- Closes a servo motor's rear end; holds bearing, brake, resolver and two receptacles.
- Datum: joint face with the housing, and shaft axis; y up. Depths run rearwards.
- Housing: 116 square, register 103 × 5; M5 × 60 screws at (±51, ±25), 12 mm into the housing; 4 mm dowel at (25.5, −52).
- Brake: 80 across, seated at 15; three M4 on radius 36 at 90°, 210°, 330°; 4 mm dowel at 270°; 9 N m.
- Bearing: 35 × 10, rear face at 28.3, sliding against a 2 mm wave spring.
- Resolver: 36.83 across, 34 to 50; three M3 clamps on radius 22.7. It is turned once for phasing.
- Receptacles on top, at 37.5: x −23.5 (screws 31 square) and x 25 (27 square), 19.2 tall above their gaskets; at most 90 above the axis.
- Seven leads run back along the brake's rim at radius 43.5, between 111° and 136°.
- Behind the web: four wire connectors on 3 mm pegs, at 228° (radius 34.3), 317° and 25° (36.5) and 20° (24.5); two M4 earth screws at 170°, radii 35 and 25. On top, at 9: an inspection plug in a 5 mm hole.
- Removable cover behind, its O-ring in an 88 bore, four M4 on radius 49 at 40°, 140°, 220° and 320°; spray; 1,500 a year.

One web carries the brake and bearing in front and the resolver behind. Such a shape, with a connector box on top, suits a gravity die casting in A356. The sides draw in by 1.2 over the 58 length, and machined faces carry 1.5 of stock.

Spigot, brake pilot and bearing seat are turned in one setting, so they share an axis. The bearing seat runs on to 30.3, which leaves the spring its 2.

The box is 98 wide and stands 0.5 above the housing's top. Its pads are milled at 60.5, which with 0.8 of squeezed gasket puts the receptacles' tops at 80.5. Cored wells lead from the pads down to the wiring room, which is 88 across and open to the rear.

A curved window, 9 wide, lets the leads through the web. The M5 heads sit 10 deep in the rear face, so 60 mm screws reach 12 into the housing.

The part in FreeCAD (millimetres):

```python
"""Rear shield.

z is 0 at the joint with the housing and runs forward, so the brief's depths are negative here; x is to the right, seen from the housing.
Only REAR_BEARING_Z, BRAKE_Z, RESOLVER_Z and REAR_Z count from the motor's front flange face.
"""

import FreeCAD as App
import Part
from FreeCAD import Vector
from math import cos, radians, sin, sqrt, tan

BODY = 116
HOUSING_LENGTH = 271
SCALLOP_R = 26
LAND = BODY / 2 - SCALLOP_R
GROOVES = 7
GROOVE_PITCH = 5.8
GROOVE_FLOOR_R = 53.5  # the grooves' floors follow the bore
GROOVE_PLACES = [(k - (GROOVES - 1) / 2) * GROOVE_PITCH for k in range(GROOVES)]
REGISTER_D = 103
SPIGOT_D, SPIGOT_LENGTH, SPIGOT_BORE = REGISTER_D - 0.08, 4, 96  # H8/f7 at the middle of its range
LEAD_IN = 0.5
FRONT_LENGTH = 55
STOCK = 1.5  # on the casting's machined faces
TIE_HOLE = 5.5
PLUG_SPOT, PLUG_SEAT = 8, 56
PLUG_HOLE, PLUG_DEPTH = 5, 13
REAR_BEARING, REAR_BEARING_Z = (17, 22.8, 23.3, 35, 10), -354.3  # sealed 6003; the brake passes over it
WAVE_SPRING_HEIGHT = 2
BRAKE_Z = -341
BRAKE_D = 80
BRAKE_HOLES_R = 36
BRAKE_DOWEL_ANGLE, BRAKE_DOWEL_IN = 270, 7
BRAKE_SCREW_ANGLES = (90, 210, 330)
RESOLVER_Z = -360
RESOLVER_D = 36.83
RESOLVER_LAND = 2.36
CLAMP_R = 22.7
CLAMP_ANGLES = (80, 200, 320)
CLAMP_HEEL = 0.5  # each clamp rocks on its heel until its toe bears on the resolver
REAR_Z = -FRONT_LENGTH - HOUSING_LENGTH
REAR_LENGTH, REAR_TAPER, REAR_GROOVE_FALL = 58, 1.2, 2
BOX_WIDTH, BOX_TOP, BOX_EDGE_R = 98, 58.5, 1.5
PAD_TOP, PAD_START = 60.5, -12.5
BRAKE_SEAT = BRAKE_Z - REAR_Z
BRAKE_PILOT_DEPTH, WEB_BACK, BOSS_D, ROOM_D = 3, -24, 57, 88
SPRING_SEAT = REAR_BEARING_Z - WAVE_SPRING_HEIGHT - REAR_Z
RESOLVER_SEAT = RESOLVER_Z - REAR_Z
BOSS_FACE = RESOLVER_SEAT - RESOLVER_LAND + CLAMP_HEEL
LIP_BORE = 28
REAR_TIES = [(sx * 51, sy * 25) for sx in (1, -1) for sy in (1, -1)]
REAR_TIE_BORE, REAR_TIE_SEAT = 9, 10
DOWEL_AT, DOWEL_D, DOWEL_LENGTH = (25.5, -52), 4, 12
BRAKE_SCREW_SEAT = WEB_BACK + 1
WINDOW_R, WINDOW_WIDTH, WINDOW_FROM, WINDOW_TO, WINDOW_END = 43, 9, 110, 138, -30  # the leads' way through the web
EARTH_RADII, EARTH_ANGLE = (35, 25), 170  # one screw for protective earth, one for the cable's shield
REAR_PLUG_Z = -9
COVER_SCREW_R, COVER_SCREW_ANGLES = 49, (40, 140, 220, 320)  # outside the O-ring, and clear of the receptacles' wells
SOCKET_Z = -37.5
POWER = dict(x=-23.5, screws=31, body=25, pad=(-46.5, -2))
SIGNAL = dict(x=25, screws=27, body=21, pad=(3.5, 45.5))
MOTOR_LINK = dict(face=WEB_BACK, r=34.3, angle=228)
BRAKE_LINK = dict(face=WEB_BACK, r=36.5, angle=317)
SWITCH_LINK = {**BRAKE_LINK, "angle": 25}
RESOLVER_LINK = dict(face=BOSS_FACE, r=24.5, angle=20)
LINKS = {"Motor": MOTOR_LINK, "Brake": BRAKE_LINK, "Switch": SWITCH_LINK, "Resolver": RESOLVER_LINK}
PEG_HOLE = 3
PEG_LENGTH = 5
X, Y, Z = Vector(1, 0, 0), Vector(0, 1, 0), Vector(0, 0, 1)


def polar(r, angle):
    return r * cos(radians(angle)), r * sin(radians(angle))


def square(side):
    return [(sx * side / 2, sy * side / 2) for sx in (1, -1) for sy in (1, -1)]


def line(a, b):
    return Part.LineSegment(a, b).toShape()


def arc(a, b, c):
    return Part.Arc(a, b, c).toShape()


def polygon(points):
    return Part.makePolygon([*points, points[0]])


def turned(points):
    """A turned shape about Z from the (diameter, z) corners of its half section."""
    section = Part.Face(polygon([Vector(d / 2, 0, z) for d, z in points]))
    return section.revolve(Vector(0, 0, 0), Z, 360)


def blind_hole(d, depth, thread=0, thread_depth=0):
    """A drilled or tapped hole from z = 0 down, with the drill's point, to subtract."""
    mouth = [(thread, 0), (thread, -thread_depth), (d, -thread_depth)] if thread else [(d, 0)]
    return turned([(0, 0), *mouth, (d, -depth), (0, -depth - 0.18 * d)])


def groove_floor(across):
    return sqrt(GROOVE_FLOOR_R ** 2 - across ** 2)


def vee(floor, z, floor_width, flank):
    """Section of a cast groove that opens toward +X."""
    high = 9
    top = floor_width / 2 + high * tan(radians(flank))
    return polygon([Vector(floor, -floor_width / 2, z), Vector(floor + high, -top, z),
                    Vector(floor + high, top, z), Vector(floor, floor_width / 2, z)])


def rib_section(x, wall, crest, width):
    """A drafted rib along X that hangs from a wall, eased at its root."""
    side = [(width / 2 + 3.5, wall + 1), (width / 2 + 0.5, wall - 2), (width / 2, crest)]
    return Part.Face(polygon([Vector(x, y, z) for y, z in side[::-1]] + [Vector(x, -y, z) for y, z in side]))


def turned_off(outside, inside, way):
    """All that the lathe takes from one end (way: +1 or -1 along Z) to leave these two profiles."""
    clear = outside[0][1] + way * 5
    return turned([*outside[::-1], *inside, (0, inside[-1][1]), (0, clear), (outside[-1][0], clear)])


def plug_hole(z):
    """Spot face and hole for an inspection plug, from above."""
    return [Part.makeCylinder(PLUG_SPOT / 2, 8, Vector(0, PLUG_SEAT, z), Y),
            Part.makeCylinder(PLUG_HOLE / 2, PLUG_DEPTH, Vector(0, PLUG_SEAT - PLUG_DEPTH, z), Y)]


def rear_outline(z):
    """The housing's outline with the box filling the upper scallops, less the draft."""
    less = -z * REAR_TAPER / REAR_LENGTH
    corner, side, shoulder, box = BODY / 2, BODY / 2 - less, LAND - less, BOX_WIDTH / 2 - less
    r = SCALLOP_R + less
    reach = corner - sqrt(r ** 2 - less ** 2)
    middle = corner - r * cos(radians(45))
    edge, ease = BOX_EDGE_R, BOX_EDGE_R * (1 - cos(radians(45)))

    def at(x, y):
        return Vector(x, y, z)

    return Part.Wire([
        line(at(-reach, -side), at(reach, -side)),
        arc(at(reach, -side), at(middle, -middle), at(side, -reach)),
        line(at(side, -reach), at(side, shoulder)),
        line(at(side, shoulder), at(box, shoulder)),
        line(at(box, shoulder), at(box, BOX_TOP - edge)),
        arc(at(box, BOX_TOP - edge), at(box - ease, BOX_TOP - ease), at(box - edge, BOX_TOP)),
        line(at(box - edge, BOX_TOP), at(-box + edge, BOX_TOP)),
        arc(at(-box + edge, BOX_TOP), at(-box + ease, BOX_TOP - ease), at(-box, BOX_TOP - edge)),
        line(at(-box, BOX_TOP - edge), at(-box, shoulder)),
        line(at(-box, shoulder), at(-side, shoulder)),
        line(at(-side, shoulder), at(-side, -reach)),
        arc(at(-side, -reach), at(-middle, -middle), at(-reach, -side)),
    ])


def rear_groove(across):
    """Carries on the housing's groove, widening with the draft."""
    floor, floor_width = groove_floor(across), 1.6
    flank = 45 / (BODY / 2 - floor)
    ends = ((STOCK + 1, 0), (-REAR_LENGTH - STOCK - 1, 1))
    groove = Part.makeLoft([vee(floor - k * REAR_GROOVE_FALL, z, floor_width + k * 0.8, flank) for z, k in ends], True, True)
    return groove.translated(Vector(0, across, 0))


def pad_outline(pad, y, less):
    """A receptacle's pad at height y, less the draft."""
    x0, x1 = pad[0] + less, pad[1] - less
    z0, z1 = -REAR_LENGTH - STOCK + less, PAD_START - less
    r = 1.2 - less
    ease = r * (1 - cos(radians(45)))

    def at(x, z):
        return Vector(x, y, z)

    return Part.Wire([
        line(at(x0 + r, z0), at(x1 - r, z0)),
        arc(at(x1 - r, z0), at(x1 - ease, z0 + ease), at(x1, z0 + r)),
        line(at(x1, z0 + r), at(x1, z1 - r)),
        arc(at(x1, z1 - r), at(x1 - ease, z1 - ease), at(x1 - r, z1)),
        line(at(x1 - r, z1), at(x0 + r, z1)),
        arc(at(x0 + r, z1), at(x0 + ease, z1 - ease), at(x0, z1 - r)),
        line(at(x0, z1 - r), at(x0, z0 + r)),
        arc(at(x0, z0 + r), at(x0 + ease, z0 + ease), at(x0 + r, z0)),
    ])


SOCKET_WELL_END = 24


def socket_well(x, d):
    """Cored way from a pad down into the resolver's room."""
    end = Vector(x, SOCKET_WELL_END, SOCKET_Z)
    well = Part.makeCone(d / 2 - 0.6, d / 2 + 0.4, PAD_TOP + STOCK - SOCKET_WELL_END, end, Y)
    return well.rotated(end, Y, 90)  # its seam toward the rear, clear of the room's corners


def rear_casting():
    """The rear shield as it leaves the die, but for the receptacles' wells."""
    back, spigot_end = -REAR_LENGTH - STOCK, SPIGOT_LENGTH + STOCK
    grooves = [rear_groove(across) for across in GROOVE_PLACES]
    casting = Part.makeLoft([rear_outline(STOCK), rear_outline(back)], True, True)
    casting = casting.cut([groove.rotated(Vector(0, 0, 0), Z, angle) for angle in (180, 270, 0) for groove in grooves])
    casting = casting.fuse(turned([(0, 0), (REGISTER_D + 3.2, 0), (REGISTER_D + 2.6, spigot_end), (0, spigot_end)])).removeSplitter()
    pad_height = PAD_TOP + STOCK - BOX_TOP
    for socket in (POWER, SIGNAL):
        foot = pad_outline(socket["pad"], BOX_TOP, 0)
        top = pad_outline(socket["pad"], BOX_TOP + pad_height, pad_height * tan(radians(4)))
        casting = casting.fuse(Part.makeLoft([foot, top], True, True)).removeSplitter()
    # brake's room and bearing's pocket in front of the web, resolver's room behind it
    floor, cored = BRAKE_SEAT + BRAKE_PILOT_DEPTH + STOCK, REAR_BEARING[3] - 2.5
    casting = casting.cut(turned([(0, spigot_end), (94, spigot_end), (92.6, floor + 2), (88.6, floor), (77, floor), (74, BRAKE_SEAT + STOCK), (cored, BRAKE_SEAT + STOCK), (cored - 1, SPRING_SEAT + 4),
                                  (cored - 6.5, SPRING_SEAT + STOCK), (0, SPRING_SEAT + STOCK)]))
    casting = casting.cut(turned([(0, back), (ROOM_D - 2, back), (ROOM_D - 4, WEB_BACK - 2.5), (ROOM_D - 9, WEB_BACK), (BOSS_D + 5, WEB_BACK), (BOSS_D + 1, WEB_BACK - 2),
                                  (BOSS_D, BOSS_FACE - STOCK), (0, BOSS_FACE - STOCK)]))
    # rib for the earth screws
    rib = rib_section(BOSS_D / 2 - 4, WEB_BACK, BOSS_FACE - STOCK, 12).extrude(Vector((ROOM_D - BOSS_D) / 2 + 5, 0, 0))
    return casting.fuse(rib.rotated(Vector(0, 0, 0), Z, EARTH_ANGLE)).removeSplitter()


BRAKE_PILOT = BRAKE_D + 0.05
REAR_SPIGOT = [(SPIGOT_D - 2 * LEAD_IN, SPIGOT_LENGTH), (SPIGOT_D, SPIGOT_LENGTH - LEAD_IN), (SPIGOT_D, 0), (156, 0)]
BRAKE_ROOM = [(SPIGOT_BORE + 1, SPIGOT_LENGTH), (SPIGOT_BORE, SPIGOT_LENGTH - LEAD_IN), (SPIGOT_BORE, BRAKE_SEAT + BRAKE_PILOT_DEPTH),
              (BRAKE_PILOT + 2 * LEAD_IN, BRAKE_SEAT + BRAKE_PILOT_DEPTH), (BRAKE_PILOT, BRAKE_SEAT + BRAKE_PILOT_DEPTH - LEAD_IN), (BRAKE_PILOT, BRAKE_SEAT)]
REAR_SEAT = [(REAR_BEARING[3] + 2 * LEAD_IN, BRAKE_SEAT), (REAR_BEARING[3], BRAKE_SEAT - LEAD_IN), (REAR_BEARING[3], SPRING_SEAT), (LIP_BORE, SPRING_SEAT), (LIP_BORE, RESOLVER_SEAT - 0.5)]
REAR_FACE = [(156, -REAR_LENGTH)]
COVER_SEAT = [(ROOM_D + 1.2, -REAR_LENGTH), (ROOM_D, -REAR_LENGTH + 1), (ROOM_D, BOSS_FACE - 2), (ROOM_D - 4, BOSS_FACE)]
RESOLVER_PILOT = [(RESOLVER_D + 0.63, BOSS_FACE), (RESOLVER_D + 0.03, BOSS_FACE + 0.3), (RESOLVER_D + 0.03, RESOLVER_SEAT), (LIP_BORE - 1, RESOLVER_SEAT)]
BRAKE_SCREWS = [polar(BRAKE_HOLES_R, a) for a in BRAKE_SCREW_ANGLES]
BRAKE_DOWEL_AT, BRAKE_DOWEL_HOLE = polar(BRAKE_HOLES_R, BRAKE_DOWEL_ANGLE), DOWEL_LENGTH - BRAKE_DOWEL_IN + 1.5
PEGS = [(*polar(link["r"], link["angle"]), link["face"]) for link in LINKS.values()]
CLAMP_SCREWS = [polar(CLAMP_R, a) for a in CLAMP_ANGLES]
COVER_SCREWS = [polar(COVER_SCREW_R, a) for a in COVER_SCREW_ANGLES]
EARTH_SCREWS = [polar(r, EARTH_ANGLE) for r in EARTH_RADII]
SOCKET_SCREWS = [(socket["x"] + dx, SOCKET_Z + dz) for socket in (POWER, SIGNAL) for dx, dz in square(socket["screws"])]
M3_HOLE, CLAMP_HOLE, M4_HOLE = (2.5, 10, 3, 8), (2.5, 7, 3, 5.5), (3.3, 10, 4, 8)  # tap drill, its depth, thread, its depth; all blind


def placed(hole, at, angle):
    """The hole at a point, turned about X."""
    return hole.transformed(App.Placement(Vector(*at), App.Rotation(X, angle)).toMatrix())


def from_behind(hole, places, z):
    return [placed(hole, (*at, z), 180) for at in places]


def counterbored(places, z, d, depth, bore, seat):
    """Counterbored holes that run forward from z."""
    return [Part.makeCylinder(r, length, Vector(*at, z), Z) for at in places for r, length in ((d / 2, depth), (bore / 2, seat))]


def window_outline(width, z):
    inner, outer = WINDOW_R - width / 2, WINDOW_R + width / 2
    halfway = (WINDOW_FROM + WINDOW_TO) / 2

    def at(r, angle):
        return Vector(*polar(r, angle), z)

    start = at(WINDOW_R, WINDOW_FROM) + Vector(*polar(width / 2, WINDOW_FROM - 90), 0)
    end = at(WINDOW_R, WINDOW_TO) + Vector(*polar(width / 2, WINDOW_TO + 90), 0)
    return Part.Wire([
        arc(at(outer, WINDOW_FROM), at(outer, halfway), at(outer, WINDOW_TO)),
        arc(at(outer, WINDOW_TO), end, at(inner, WINDOW_TO)),
        arc(at(inner, WINDOW_TO), at(inner, halfway), at(inner, WINDOW_FROM)),
        arc(at(inner, WINDOW_FROM), start, at(outer, WINDOW_FROM)),
    ])


window = Part.Face(window_outline(WINDOW_WIDTH, WINDOW_END))
m3, clamp_hole, m4, dowel_hole = blind_hole(*M3_HOLE), blind_hole(*CLAMP_HOLE), blind_hole(*M4_HOLE), blind_hole(DOWEL_D + 0.05, DOWEL_LENGTH / 2 + 2)
brake_dowel_hole, peg_hole = blind_hole(DOWEL_D + 0.05, BRAKE_DOWEL_HOLE), blind_hole(PEG_HOLE, PEG_LENGTH + 1)

shield = rear_casting()
shield = shield.cut(turned_off(REAR_SPIGOT, BRAKE_ROOM + REAR_SEAT, 1))
shield = shield.cut(turned_off(REAR_FACE, COVER_SEAT + RESOLVER_PILOT, -1))
shield = shield.cut(Part.makeBox(BODY, 5, REAR_LENGTH + 20, Vector(-BODY / 2, PAD_TOP, -REAR_LENGTH - 10)))
for socket in (POWER, SIGNAL):
    shield = shield.cut(socket_well(socket["x"], socket["body"] + 1))
shield = shield.cut(window.extrude(Vector(0, 0, -WINDOW_END)))
shield = shield.cut(counterbored(REAR_TIES, -REAR_LENGTH, TIE_HOLE, REAR_LENGTH + 1, REAR_TIE_BORE, REAR_TIE_SEAT))
shield = shield.cut(counterbored(BRAKE_SCREWS, BOSS_FACE, 4.5, BRAKE_SEAT - BOSS_FACE + 1, 8, BRAKE_SCREW_SEAT - BOSS_FACE))
shield = shield.cut(from_behind(clamp_hole, CLAMP_SCREWS, BOSS_FACE))
shield = shield.cut([placed(m3, (x, PAD_TOP, z), -90) for x, z in SOCKET_SCREWS])
shield = shield.cut(from_behind(m4, COVER_SCREWS, -REAR_LENGTH) + from_behind(m4, EARTH_SCREWS, BOSS_FACE))
shield = shield.cut(dowel_hole.translated(Vector(*DOWEL_AT, 0)))
shield = shield.cut(brake_dowel_hole.translated(Vector(*BRAKE_DOWEL_AT, BRAKE_SEAT)))
shield = shield.cut([placed(peg_hole, peg, 180) for peg in PEGS])
shield = shield.cut(plug_hole(REAR_PLUG_Z))

result = shield.removeSplitter()
Part.show(result)
```
